The base carries a robot arm on its swivel reducer and lets the cables in. Datum: swivel axis and floor; x forward, y left, z up; mm.

- Floor: M16 bolts at (±130, ±130); Ø12 pins at (98, −140), (−98, 140).
- Reducer: fixed Ø140 spigot, face z 52, nine M10 from below on Ø116. Its Ø222 case turns above. Old grease must drain.
- Cable tube: Ø48, pressed in on the axis from z 38.
- Turntable: Ø296, z 108 up; stop pin sweeps Ø324.
- Stop bar: 14 × 26, x −228 to −150.5, top z 154, M6 at x −218 and −193. It bends sideways at 20 kN.
- Connector panel: 218 × 129, centre z 86.5, x −262; M4 at (±103, ±49.5), (±42, ±59.5) from its centre.
- Harness: a flat bundle of leads, 34 wide and 20 high, panel to tube.
- M12 screws at z 46, front and both sides.
- Zero plate, which marks the swivel's zero: M3 at x ±9, z 98, on the drum's right side.
- Earth: M8 at (−230, −40) on top of the connector box, M5 for a terminal inside it.
- Crash: 4.9 kN m tilting.
- Splashes, weld dust.
- 300 a year.

The crash moment pulls two floor bolts by 4.9 / (2 × 0.26) = 9.4 kN each, through a foot that must stay flat. I choose ductile iron, sand cast round one core. The foot is 320 mm square. It is 20 mm thick at its edge, 24 mm inside the bevel and 19 mm under the bolt heads. A cross-shaped relief, 6 mm deep, leaves four pads to mill.

The drum ends at z 106, 2 mm under the turntable. Its 12 mm wall leaves a 280 mm well round the 222 mm case. The deck is 14 mm thick under the reducer's face, and 12 mm at the screw heads. A shallow sump and a drilled passage let the old grease out, and two 10 mm holes drain water from the well.

The harness runs from the connector box through a tunnel into a cellar under the deck, closed from below. The heads of the reducer's screws leave 22 mm of height there, so the leads must lie flat, 20 mm high. The stop bar lies in a slot in the box's roof. Ahead of the slot, a 52 mm wide notch gives the bar room to bend.

The model, in build123d:

```python
"""Base."""

import functools
import math
from typing import NamedTuple
from build123d import *

DRAFT = 1.5  # degrees, on the sand castings
LEAD_IN = 0.5
PITCH = {3: 0.5, 4: 0.7, 5: 0.8, 6: 1, 8: 1.25, 10: 1.5, 12: 1.75, 16: 2}
CLEAR = {3: 3.4, 4: 4.5, 5: 5.5, 6: 6.6, 8: 9, 10: 11}
FOOT, FOOT_R, FOOT_T, FOOT_BOLTS, FOOT_HOLE = 320, 32, 20, 260, 18.5
FOOT_CROWN, CROWN_INSET, CROWN_SLOPE = 4, 4, 65  # bevelled rise on the foot
LOCATING_HOLE, LOCATING_X, LOCATING_Y = 12, 98, 140
DRUM_R, DRUM_TOP, DRUM_WALL = 152, 106, 12
BOSS_W, BOSS_TOP, BOSS_PLUG_Z, BOSS_WAYS = 46, 72, 46, ("+X", "+Y", "-Y")
BOX_REAR, BOX_FRONT, BOX_HALF, BOX_TOP, BOX_WALL = -262, -140, 112, 154, 8
SWING_R, STOP_NOTCH = 166, (-183, 26, 124)  # front of the box; notch that the stop bar bends in: its rear, half width and floor
STOP_BAR = (-228, -150.5)
STOP_BAR_W = 14
STOP_BAR_H = 26
STOP_BOSS, STOP_BOSS_LOW = (-246, 22), 116  # holds the bar under the roof of the box: its rear and half width
RELIEF_W, RELIEF_H, CELLAR_R = 112, 6, 124  # what parts the underside into four pads
DECK_LOW, DECK_TOP, DECK_REAR = 38, 56, -116  # floor under reducer 1
SUMP, DRAIN_D, DRAIN_Z, DRAIN_ANGLE, DRAIN_RIB = (72, 2), 9, 44.5, 60, 20  # recess under reducer 1, and the way that its old grease leaves by
WELL_DRAIN, WELL_DRAIN_ANGLES = 10, (74, 106)  # let water out of the well round reducer 1
TUNNEL_HALF, TUNNEL_REAR, BOX_FLOOR = 55, -146, FOOT_T + BOX_WALL  # way of the harness from the box to the cellar
CELLAR_FACE, CELLAR_RIM, CELLAR_COVER_HALF = 8, 12, 66  # seat of the cover that closes the underside
PANEL_W = 218
PANEL_H = 129
PANEL_Z = 86.5
PANEL_RIM = 9
ZERO_HOLES = 18
SWIVEL_SEAT = 52
SWIVEL_CARRIER = 140
SWIVEL_OUTPUT_BOLTS = 116
TUBE_D = 48
TRUNK_D = 34
TIE_EYE = 7


def polar(radius, angle):
    return radius * math.cos(math.radians(angle)), radius * math.sin(math.radians(angle))


def ring_of(circle, count, start=0, centre=(0, 0)):
    """Points on a bolt circle of that diameter."""
    return [(centre[0] + u, centre[1] + v) for u, v in (polar(circle / 2, start + 360 * k / count) for k in range(count))]


def grid_of(across, along, centre=(0, 0)):
    """The corners of a rectangle, or the ends of a line."""
    return [(centre[0] + u, centre[1] + v) for u in sorted({-across / 2, across / 2}) for v in sorted({-along / 2, along / 2})]


def mirrored(points):
    return [(u, side * v) for u, v in points for side in ((1, -1) if v else (1,))]


def lean(height):
    return height * math.tan(math.radians(DRAFT))


def way_of(way):
    return Vector(*[float(way[0] + "1") * (axis == way[1]) for axis in "XYZ"])


def facing(way, level, at=(0, 0)):
    """The plane that looks along way ("+X" to "-Z") at that level; at gives its origin in the two other axes."""
    origin = list(at)
    origin.insert("XYZ".index(way[1]), level)
    return Plane(tuple(origin), (0, 1, 0) if way[1] == "X" else (1, 0, 0), way_of(way))


def side_plane(y=0):
    """Sketch plane with the robot's X and Z as its axes; it looks toward -Y."""
    return facing("-Y", y)


def turned(corners, plane=Plane.XY):
    """A body of revolution about the plane's normal, from corners (radius, height)."""
    with BuildPart() as part:
        with BuildSketch(Plane(plane.origin, plane.x_dir, -plane.y_dir)):
            Polygon(*corners, align=None)
        revolve(axis=Axis(plane.origin, plane.z_dir))
    return part.part


def rounded_outline(corners):
    """A face through corners (u, v, radius)."""
    with BuildSketch() as outline:
        Polygon(*[c[:2] for c in corners], align=None)
        for u, v, radius in corners:
            if radius:
                fillet(outline.vertices().sort_by_distance((u, v))[0], radius)
    face = outline.sketch.face()
    return face if face.normal_at().Z > 0 else -face


class Holes(NamedTuple):
    """A pattern of holes in the face that looks along way. depth: of full thread or diameter; sink: a counterbore's diameter and depth."""
    way: str
    level: float
    points: list
    d: float
    depth: float
    kind: str = "drill"  # or "tap", "ream"
    through: bool = False
    sink: tuple = (0, 0)
    fine: float = 0  # pitch of a fine thread

    @property
    def pitch(self):
        return self.fine or PITCH[self.d]

    @property
    def core(self):
        return round((self.d - self.pitch) * 20) / 20 if self.kind == "tap" else self.d

    @property
    def drilled(self):
        return self.depth + (0 if self.through else 2.5 * self.pitch if self.kind == "tap" else 0)

    def places(self, above=0):
        """Where the screws' heads bear, that far above the face or the counterbore's floor."""
        return [facing(self.way, self.level, point).offset(above - self.sink[1]).location for point in self.points]

    def cutter(self):
        corners = [(0, 1), *([(self.sink[0] / 2, 1), (self.sink[0] / 2, -self.sink[1])] if self.sink[0] else [])]
        corners += [(self.d / 2, -self.sink[1] if self.sink[0] else 1), (self.d / 2, -self.depth - self.through)]
        if self.drilled > self.depth:
            corners += [(self.core / 2, -self.depth), (self.core / 2, -self.drilled)]
        shape = turned([*corners, (0, corners[-1][1])])
        return [facing(self.way, self.level, point).location * shape for point in self.points]

    def threads(self):
        return [{"male": False, "d": self.d, "pitch": self.pitch, "from": place.position, "to": place.position - way_of(self.way) * self.depth} for place in self.places()]


class Seat(NamedTuple):
    """A stepped bore in the face that looks along way. steps: diameter and the level of its floor; fits: the diameters that are H7, with a lead-in."""
    way: str
    level: float
    at: tuple
    steps: list
    fits: tuple = ()

    def depths(self):
        return [(d, abs(floor - self.level)) for d, floor in self.steps]

    def cutter(self):
        corners, top = [(0, 0)], 0
        for d, depth in self.depths():
            corners += [(d / 2 + LEAD_IN, -top), (d / 2, -top - LEAD_IN)] if d in self.fits else [(d / 2, -top)]
            corners.append((d / 2, -depth))
            top = depth
        return [turned([(0, 1), (corners[1][0], 1), *corners[1:], (0, -top)], facing(self.way, self.level, self.at))]


class Flat(NamedTuple):
    """A milled face that looks along way: its middle and size in the two other axes, and how much metal may stand above it."""
    way: str
    level: float
    at: tuple
    size: tuple
    stock: float = 6
    flank: str = ""  # the axis of a 10 mm mill that cuts it with its flank
    corner: float = 5.5

    def cutter(self):
        plane = facing(self.way, self.level, self.at)
        with BuildPart() as block:
            with BuildSketch(plane):
                Rectangle(*self.size) if self.flank else RectangleRounded(*self.size, self.corner)
            extrude(amount=self.stock)
            if self.flank:
                fillet(block.edges().filter_by(plane).filter_by(getattr(Axis, self.flank)).group_by(Axis(plane.origin, plane.z_dir))[0], 5)
        return [block.part]


def machine(*features, frame=Pos()):
    """Cuts holes, seats and flats from the part that is being built; frame: of features that are turned round the swivel axis."""
    for feature in features:
        add([frame * cutter for cutter in feature.cutter()], mode=Mode.SUBTRACT)


def zero_holes(way, level, at, along, depth=6, through=False):
    """The two threads of a zero plate, whose length runs along the first (0) or second (1) axis of its face."""
    return Holes(way, level, grid_of(ZERO_HOLES * (1 - along), ZERO_HOLES * along, at), 3, depth, "tap", through)


FOOT_SPOTS = Holes("+Z", FOOT_T + FOOT_CROWN, grid_of(FOOT_BOLTS, FOOT_BOLTS), 30, FOOT_CROWN + 1)
FOOT_HOLES = Holes("-Z", 0, FOOT_SPOTS.points, FOOT_HOLE, FOOT_T, through=True)
FOOT_PINS = Holes("-Z", 0, [(LOCATING_X, -LOCATING_Y), (-LOCATING_X, LOCATING_Y)], LOCATING_HOLE, FOOT_SPOTS.level, through=True)
SUMP_FLOOR = SWIVEL_SEAT - SUMP[1]
DECK_SEAT = Seat("+Z", DECK_TOP, (0, 0), [(SWIVEL_CARRIER, SWIVEL_SEAT), (SUMP[0], SUMP_FLOOR), (TUBE_D, DECK_LOW)], (SWIVEL_CARRIER, TUBE_D))
DECK_SPOTS = Holes("-Z", DECK_LOW, ring_of(SWIVEL_OUTPUT_BOLTS, 9), 18, 2)
DECK_HOLES = Holes("-Z", DECK_LOW + 2, DECK_SPOTS.points, CLEAR[10], SWIVEL_SEAT - DECK_LOW - 2, through=True)
DRAIN_FRAME, WELL_DRAIN_FRAMES = Rot(0, 0, DRAIN_ANGLE), [Rot(0, 0, angle) for angle in WELL_DRAIN_ANGLES]
SUMP_HOLE = Holes("+Z", SUMP_FLOOR, [polar(SUMP[0] / 2 - 5, DRAIN_ANGLE)], DRAIN_D, SUMP_FLOOR - DRAIN_Z + DRAIN_D / 2 + 0.5)
DECK_DRAIN = Holes("+X", DRUM_R + 2, [(0, DRAIN_Z)], 10, 12, "tap", fine=1)
DECK_PASSAGE = Holes("+X", DECK_DRAIN.level, DECK_DRAIN.points, DRAIN_D, DECK_DRAIN.level - SUMP[0] / 2 + 5)
WELL_DRAIN_HOLE = Holes("+X", DECK_DRAIN.level, [(0, DECK_TOP + WELL_DRAIN / 2 + 0.5)], WELL_DRAIN, DRUM_WALL + 10, through=True)
STOP_SLOT = Flat("+Z", BOX_TOP - STOP_BAR_H, ((STOP_BAR[0] + STOP_NOTCH[0]) / 2, 0), (STOP_NOTCH[0] - STOP_BAR[0] + 14, STOP_BAR_W + 0.1), STOP_BAR_H + 1)
STOP_SLOT_HOLES = Holes("+Z", STOP_SLOT.level, grid_of(25, 0, STOP_SLOT.at), 6, STOP_SLOT.level - STOP_BOSS_LOW, "tap", True)
TRUNK_TIE_HOLE = Holes("+Z", BOX_FLOOR, [(-192, TRUNK_D / 2 + TIE_EYE)], 5, BOX_WALL + 1.5, "tap", True)
BASE_BOND_SPOT = Holes("-X", STOP_BOSS[0], [(STOP_BAR_W, STOP_BOSS_LOW + 8)], 20, 2)  # left bare for an earth terminal
BASE_BOND_HOLE = Holes("-X", BASE_BOND_SPOT.level + BASE_BOND_SPOT.depth, BASE_BOND_SPOT.points, 5, 10, "tap")
CELLAR_HOLES = Holes("-Z", CELLAR_FACE, mirrored([*[polar(CELLAR_R + CELLAR_RIM / 2, angle) for angle in (0, 40, 80, 120)], (-125, 72), (TUNNEL_REAR - CELLAR_RIM / 2, 30)]), 4, 6.5, "tap")
BOSS_FLATS = [Flat(way, int(way[0] + "1") * FOOT / 2, (0, BOSS_TOP / 2), (BOSS_W + 24, BOSS_TOP + 14)) for way in BOSS_WAYS]
BOSS_HOLES = [Holes(flat.way, flat.level, [(0, BOSS_PLUG_Z)], 12, 19, "tap") for flat in BOSS_FLATS]
PANEL_FLAT = Flat("-X", BOX_REAR, (0, PANEL_Z), (PANEL_W + 30, PANEL_H + 16), 10)
PANEL_BOLTS = [*grid_of(PANEL_W - 12, PANEL_H - 30), *grid_of(84, PANEL_H - PANEL_RIM - 1)]
PANEL_HOLES = Holes("-X", BOX_REAR, [(y, PANEL_Z + z) for y, z in PANEL_BOLTS], 4, 8, "tap")
EARTH_HOLE = Holes("+Z", BOX_TOP, [(-230, -40)], 8, BOX_WALL, "tap", True)
BASE_ZERO_FLAT = Flat("-Y", 1 - DRUM_R, (0, DRUM_TOP - 6), (60, 24))
BASE_ZERO = zero_holes("-Y", BASE_ZERO_FLAT.level, (0, DRUM_TOP - 8), 0)


@functools.cache
def base_outside():
    with BuildPart() as base:
        parting = Plane.XY.offset(FOOT_T)
        with BuildSketch(parting):
            RectangleRounded(FOOT, FOOT, FOOT_R)
        extrude(amount=-FOOT_T, taper=DRAFT)
        with BuildSketch(parting):
            RectangleRounded(FOOT - 2 * CROWN_INSET, FOOT - 2 * CROWN_INSET, FOOT_R - CROWN_INSET)
        extrude(amount=FOOT_CROWN, taper=CROWN_SLOPE)
        with BuildSketch(parting) as box:  # connector box
            with Locations(((BOX_REAR + BOX_FRONT) / 2 - 1.5, 0)):
                RectangleRounded(BOX_FRONT - BOX_REAR + 8, 2 * BOX_HALF + 4, 8)
        extrude(amount=BOX_TOP - FOOT_T, taper=DRAFT)
        extrude(box.sketch, amount=-1.5, taper=DRAFT)
        fillet(base.edges().group_by(Axis.Z)[-1], 3)
        add(turned([(0, DRUM_TOP), (SWING_R, DRUM_TOP), (SWING_R + lean(60), DRUM_TOP + 60), (0, DRUM_TOP + 60)]), mode=Mode.SUBTRACT)
        with BuildSketch(parting):  # shoulders between box and drum
            add(rounded_outline([(BOX_FRONT - 20, -BOX_HALF + 12, 0), (-90, -BOX_HALF + 8, 0), (-90, BOX_HALF - 8, 0), (BOX_FRONT - 20, BOX_HALF - 12, 0)]))
        extrude(amount=DRUM_TOP - FOOT_T, taper=DRAFT)
        rear, half, floor = STOP_NOTCH
        with BuildSketch(Plane.XY.offset(floor)):  # notch of the stop bar
            with Locations((rear + half, 0)):
                RectangleRounded(2 * half, 2 * half, 6)
        extrude(amount=BOX_TOP - floor + 1, taper=-DRAFT, mode=Mode.SUBTRACT)
        with BuildSketch(Plane.XZ):  # drum
            with BuildLine():
                foot = DRUM_R + lean(DRUM_TOP - FOOT_T - 9)
                Polyline((foot, FOOT_T + 9), (DRUM_R, DRUM_TOP), (0, DRUM_TOP), (0, FOOT_T), (FOOT / 2 - 0.5, FOOT_T))
                RadiusArc((FOOT / 2 - 0.5, FOOT_T), (foot, FOOT_T + 9), 12)
            make_face()
        revolve(axis=Axis.Z)
        half, low, high = BOSS_W / 2, lean(FOOT_T), lean(BOSS_TOP - FOOT_T)
        with BuildPart(mode=Mode.PRIVATE) as boss:
            with BuildSketch(Plane.YZ.offset(DRUM_R - 10)):
                add(rounded_outline([(low - half, 0, 0), (half - low, 0, 0), (half, FOOT_T, 0), (half - high, BOSS_TOP, 20), (high - half, BOSS_TOP, 20), (-half, FOOT_T, 0)]))
            extrude(amount=24)
            with BuildSketch(Plane.XZ):
                Polygon((0, 0), (FOOT / 2 + 3 - low, 0), (FOOT / 2 + 3, FOOT_T), (FOOT / 2 + 3 - high, BOSS_TOP + 1), (0, BOSS_TOP + 1), align=None)
            extrude(amount=BOSS_W, both=True, mode=Mode.INTERSECT)
        add([Rot(0, 0, angle) * boss.part for angle in (0, 90, -90)])
    return base.part


@functools.cache
def base_well():
    """The open top of the drum, where reducer 1 stands."""
    with BuildPart() as well:
        with BuildSketch(Plane.XY.offset(DRUM_TOP + 1)) as mouth:
            Circle(DRUM_R - DRUM_WALL)
            split(bisect_by=Plane.YZ.offset(DECK_REAR))
            fillet(mouth.vertices(), 30)
        extrude(amount=DECK_TOP - DRUM_TOP - 1, taper=DRAFT)
        fillet(well.edges().group_by(Axis.Z)[0], 6)
    return well.part


@functools.cache
def base_room():
    """The cellar under the deck, the inside of the connector box, and the tunnel between them."""
    rear, front, roof = BOX_REAR + 14, -SWING_R - BOX_WALL - 1, BOX_TOP - BOX_WALL
    with BuildPart() as cellar:
        with Locations((0, 0, -1)):
            Cylinder(CELLAR_R, DECK_LOW + 1, align=(Align.CENTER, Align.CENTER, Align.MIN))
        fillet(cellar.edges().group_by(Axis.Z)[-1], 8)
        with BuildSketch(Plane(DRAIN_FRAME * facing("+X", TUBE_D / 2 + 1, DECK_DRAIN.points[0]).location)):  # rib round the grease passage
            Circle(DRAIN_RIB / 2)
        extrude(amount=CELLAR_R, mode=Mode.SUBTRACT)
    with BuildPart() as room:
        with BuildSketch(side_plane()):
            add(rounded_outline([(rear, BOX_FLOOR, 5), (BOX_FRONT - 9, BOX_FLOOR, 5), (BOX_FRONT - 9, DRUM_TOP - 10, 5), (front, DRUM_TOP - 10, 5), (front, roof, 5), (rear, roof, 5)]))
        extrude(amount=BOX_HALF - BOX_WALL - 2, both=True)
        fillet([e for face in room.faces().filter_by(Axis.Y) for e in face.edges()], 4)
        with BuildSketch(Plane.XY.offset(STOP_BOSS_LOW)):  # boss of the stop bar, and the wall round its notch
            side = [(*STOP_BOSS, 3), (STOP_NOTCH[0] - BOX_WALL, STOP_BOSS[1], 5), (STOP_NOTCH[0] - BOX_WALL, STOP_NOTCH[1] + BOX_WALL, 6), (front + 1, STOP_NOTCH[1] + BOX_WALL, 0)]
            add(rounded_outline([*[(x, -y, r) for x, y, r in side], *side[::-1]]))
        extrude(amount=BOX_TOP - STOP_BOSS_LOW, mode=Mode.SUBTRACT)
        with BuildSketch(facing("+X", BOX_REAR - 8, (0, PANEL_Z))):
            RectangleRounded(PANEL_W - 26, PANEL_H - 2 * PANEL_RIM, 6)
        extrude(amount=24)
        with BuildSketch(side_plane()):
            add(rounded_outline([(-90, -1, 0), (-90, DECK_LOW - 1, 0), (DECK_REAR - 12, 54, 12), (BOX_FRONT - 12, 72, 0), (TUNNEL_REAR - 14, 72, 0), (TUNNEL_REAR - 14, BOX_FLOOR + 2, 0),
                                 (TUNNEL_REAR, BOX_FLOOR - 12, 8), (TUNNEL_REAR, -1, 0)]))
        extrude(amount=TUNNEL_HALF, both=True)
        add(cellar.part)
    return room.part


def base_relief():
    with BuildPart() as relief:
        with BuildSketch(Plane.YZ):
            add(rounded_outline([(-RELIEF_W / 2 - 4, -1, 0), (RELIEF_W / 2 + 4, -1, 0), (RELIEF_W / 2 - 6, RELIEF_H, 6), (6 - RELIEF_W / 2, RELIEF_H, 6)]))
        add(Rot(0, 0, 90) * extrude(amount=FOOT / 2 + 8, both=True))
    return relief.part


def cellar_outline(radius, rear):
    """A circle round the cellar, drawn out in straight lines over the tunnel."""
    reach = math.hypot(rear, CELLAR_COVER_HALF)
    touch = polar(radius, math.degrees(math.atan2(CELLAR_COVER_HALF, rear) - math.acos(radius / reach)))
    with BuildSketch() as outline:
        with BuildLine():
            ThreePointArc((touch[0], -touch[1]), (radius, 0), touch)
            Polyline(touch, (rear, CELLAR_COVER_HALF), (rear, -CELLAR_COVER_HALF), (touch[0], -touch[1]))
        make_face()
        fillet(outline.vertices().group_by(Axis.X)[0], 12)
    return outline.sketch.face()


def cellar_seat():
    return cellar_outline(CELLAR_R + CELLAR_RIM + 1, TUNNEL_REAR - 2 * CELLAR_RIM)


with BuildPart() as base:
    add(base_outside())
    add([base_well(), base_room(), base_relief()], mode=Mode.SUBTRACT)
    extrude(cellar_seat(), CELLAR_FACE, dir=(0, 0, 1), mode=Mode.SUBTRACT)
    machine(PANEL_FLAT, *BOSS_FLATS, BASE_ZERO_FLAT, DECK_SEAT, DECK_SPOTS, FOOT_SPOTS, STOP_SLOT, BASE_BOND_SPOT)
    machine(FOOT_HOLES, FOOT_PINS, DECK_HOLES, CELLAR_HOLES, TRUNK_TIE_HOLE, BASE_BOND_HOLE, *BOSS_HOLES, PANEL_HOLES, EARTH_HOLE, BASE_ZERO, STOP_SLOT_HOLES, SUMP_HOLE)
    machine(DECK_DRAIN, DECK_PASSAGE, frame=DRAIN_FRAME)
    for frame in WELL_DRAIN_FRAMES:
        machine(WELL_DRAIN_HOLE, frame=frame)

result = base.part
```
